- Turning faceplate of an engine stand. Four arms bolt to its front and hold the engine.
- Datum: turning axis and front face. A spindle 59 mm in diameter is welded in from behind, with a 65 mm collar against the plate's back.
- A fixed sleeve, 70 mm outside, begins 8 mm behind the plate's back. Nuts and 28 mm washers on the back must clear it all the way round.
- Each arm is held by one M14 bolt and swings about it; the engine's hole is 106 mm from that bolt. Each bolt must shift by at least 50 mm.
- Load: 4.41 kN, 300 mm ahead of the face. Each upper arm is pulled forward with 2.1 kN, each lower one pushed back.
- 4,000 a year; oil and damp.

Four slots, 14.5 mm wide, let the bolts shift. The upper two run outward at 30°, with bolt centres from 55 to 115 mm from the axis. The lower two run level, 43 mm below the axis, from 32 to 97 mm out. That gives 60 and 65 mm of travel. At the inner ends the washers still pass the sleeve by 4.6 mm or more, and at least 16 mm of plate remains between slot and bore.

The plate is 250 × 145 mm, laser cut from 12 mm S355. Across the line above the collar the upper arms bend it to about 125 MPa on average, by their pull and by their half of the weight, which their ends take up 55 mm ahead of the face, but stress gathers at the slots' inner ends, where small spots may yield at full load. So I wouldn't go thinner, and a load test must confirm 12.

The bore is 59.5 mm, half a millimetre over the spindle, so that the jig can set it square before welding.

CAD program (FreeCAD, mm):

```python
"""Head plate. Its back lies on z = 0, its front face on z = 12; the turning axis is z."""

import FreeCAD as App
import Part
from FreeCAD import Vector

PLATE_W, PLATE_H, PLATE_TOP, PLATE_R, PLATE_BORE = 250, 145, 78, 2, 59.5
PLATE_T = 12
SLOT_W, SLOT_ANGLE, SLOT_DROP = 14.5, 30, 43
UPPER_SLOT, LOWER_SLOT = (55, 115), (32, 97)  # from and to, along each slot
SLOTS = [((0, 0), 180 - SLOT_ANGLE, UPPER_SLOT), ((0, 0), SLOT_ANGLE, UPPER_SLOT),
         ((0, -SLOT_DROP), 180, LOWER_SLOT), ((0, -SLOT_DROP), 0, LOWER_SLOT)]


def slot_solid(slot):
    (x, y), angle, (start, end) = slot
    r = SLOT_W / 2
    outline = Part.Wire([
        Part.LineSegment(Vector(start, -r, 0), Vector(end, -r, 0)).toShape(),
        Part.Arc(Vector(end, -r, 0), Vector(end + r, 0, 0), Vector(end, r, 0)).toShape(),
        Part.LineSegment(Vector(end, r, 0), Vector(start, r, 0)).toShape(),
        Part.Arc(Vector(start, r, 0), Vector(start - r, 0, 0), Vector(start, -r, 0)).toShape(),
    ])
    solid = Part.Face(outline).extrude(Vector(0, 0, PLATE_T))
    solid.Placement = App.Placement(Vector(x, y, 0), App.Rotation(Vector(0, 0, 1), angle))
    return solid


plate = Part.makeBox(PLATE_W, PLATE_H, PLATE_T, Vector(-PLATE_W / 2, PLATE_TOP - PLATE_H, 0))
corners = [e for e in plate.Edges if e.BoundBox.ZLength > PLATE_T / 2]
plate = plate.makeFillet(PLATE_R, corners)
plate = plate.cut(Part.makeCylinder(PLATE_BORE / 2, PLATE_T))

for slot in SLOTS:
    plate = plate.cut(slot_solid(slot))

result = plate
Part.show(result)
```
